Every air cylinder we ship carries one small blank label for the customer's own marking, 3,000 a year. It goes on a flat anodised aluminium land along the top of the housing. The land is 95 mm long and 9.7 mm wide. A switch slot borders it on one side and a chamfered corner on the other, and the label must not overhang either. Expect greasy hands, workshop air and -10 to 60 °C. There is no mechanical load.

The land's 9.7 mm width is the only tight limit. A label 6.5 mm wide leaves 3.2 mm in total for placing it by hand without covering the slot or bending over the chamfer. Its length is 31 mm.

PET film 0.1 mm thick stands up to grease and this temperature range, where paper would soak and tear. It comes with adhesive on its back, so the housing needs no holes.

The outline is cut on a steel-rule die, a cheap tool for a flat shape. Corners are rounded to 0.5 mm, because a sharp corner is the first to lift.

The part in CadQuery (millimetres):

```python
"""Label."""

import cadquery as cq

LABEL_L, LABEL_W, LABEL_T, LABEL_R = 31, 6.5, 0.1, 0.5  # blank

result = (
    cq.Workplane("XY")
    .rect(LABEL_L, LABEL_W)
    .extrude(LABEL_T)
    .edges("|Z")
    .fillet(LABEL_R)
)
```
